- A robot's welding gun is built round its transformer. One of these lies above the transformer and one below, and together they tie the gun's front to its back plate.
- x starts at the back plate's face; the gun body's face is at 318 mm. y starts at the middle plane.
- The transformer is 132 mm wide, with M8 threads at x 48 and 263, y ±36.
- Its terminals stand out through the part, between x 110 and 206, within y ±40.
- On the upper one a gasketed terminal box is screwed down at x 128 and 238, y ±57. Under the lower one a water block hangs at x 224 and 264, y 55 to one side.
- About 50 kg hangs on the front. Each part is pushed or pulled lengthwise with 1.8 kN.
- The front must line up again after repair.
- 800 a year, in a welding cell.

One drawing for both places saves a part number, so every hole is in both. It is a flat piece, 318 × 130 × 16 mm, milled from 7075-T6 plate.

A window of 140 × 90 mm, from x 104 to 244, lets the terminals through. It leaves a 20 mm strip on each side. At the box's screw holes about 480 mm² remains, and 1.8 kN gives 4 MPa there.

The thickness comes from the ends. Each has two M8 threads at y ±55, which leave 4 mm of metal above and below. Between them a reamed 6 mm dowel hole brings the gun's front back to the same place. The four transformer screws sit in counterbores 9 mm deep, so no head stands above the face. The box's M5 threads and the water block's M6 threads run right through.

CAD program (CadQuery, mm):

```python
"""Cradle plate. Here x counts from the robot's tool flange, so the back plate's face is at x = 122; the side toward the transformer lies on z = 0."""

import math
import cadquery as cq

PITCH = {5: 0.8, 6: 1, 8: 1.25}
CLEARANCE = {5: 5.5, 6: 6.6, 8: 9}  # ISO 273, medium
COUNTERBORE = {5: 10, 6: 11, 8: 15}

SMALL_DOWEL = (6, 16)
SPACER_LENGTH = 84
DISC_T = 16
BACK_T = 22
GUN_PLATE_T = 16
CRADLE_X, CRADLE_Y = (SPACER_LENGTH + DISC_T + BACK_T, 440), 65
CRADLE_WINDOW = (226, 366, 45)  # from x, to x, half width
WALL_T = 20
CRADLE_REAR_SCREWS = (8, 40, BACK_T)  # size, length, grip
CRADLE_FRONT_SCREWS = (8, 35, WALL_T - 1)
CRADLE_SCREW_YS = (-55, 55)
TRANSFORMER_SCREWS = [(x, y) for x in (170, 385) for y in (-36, 36)]  # M8
TRANSFORMER_GRIP = 7
TERMINAL_BOX_X = 320
TERMINAL_BOX_SCREWS = [(TERMINAL_BOX_X + x, y) for x in (-70, 40) for y in (-57, 57)]  # M5
SIGHT_SCREWS = [(x, -55) for x in (346, 386)]  # M6


def oblong(x0, x1, half_width, radius):
    """A block as thick as the plate, with rounded upright edges."""
    return (
        cq.Workplane("XY")
        .center((x0 + x1) / 2, 0)
        .rect(x1 - x0, 2 * half_width)
        .extrude(GUN_PLATE_T)
        .edges("|Z")
        .fillet(radius)
    )


def end_holes(x, way, screws):
    """The tapped holes and the reamed dowel hole in the end face at x; way is +1 or -1, the direction in which they go along x."""
    d, length, grip = screws
    depth = math.ceil(length - grip + 2 * PITCH[d])
    core = round(d - PITCH[d] + 0.01, 1)
    points = [(y, 0) for y in CRADLE_SCREW_YS]
    face = cq.Workplane("YZ", origin=(x, 0, GUN_PLATE_T / 2))
    threads = face.pushPoints(points).circle(d / 2).extrude(way * depth)
    cores = face.pushPoints(points).circle(core / 2).extrude(way * (depth + 3 * PITCH[d]))
    dowel = face.circle(SMALL_DOWEL[0] / 2).extrude(way * (SMALL_DOWEL[1] / 2 + 2))
    return threads.union(cores).union(dowel)


top = cq.Workplane("XY", origin=(0, 0, GUN_PLATE_T))

result = (
    oblong(*CRADLE_X, CRADLE_Y, 2)
    .cut(oblong(*CRADLE_WINDOW, 11))
    .copyWorkplane(top)
    .pushPoints(TRANSFORMER_SCREWS)
    .cboreHole(CLEARANCE[8], COUNTERBORE[8], GUN_PLATE_T - TRANSFORMER_GRIP)
    .cut(end_holes(CRADLE_X[0], 1, CRADLE_REAR_SCREWS))
    .cut(end_holes(CRADLE_X[1], -1, CRADLE_FRONT_SCREWS))
    .copyWorkplane(top)
    .pushPoints(TERMINAL_BOX_SCREWS)
    .hole(5)
    .copyWorkplane(top)
    .pushPoints(SIGHT_SCREWS)
    .hole(6)
)
```
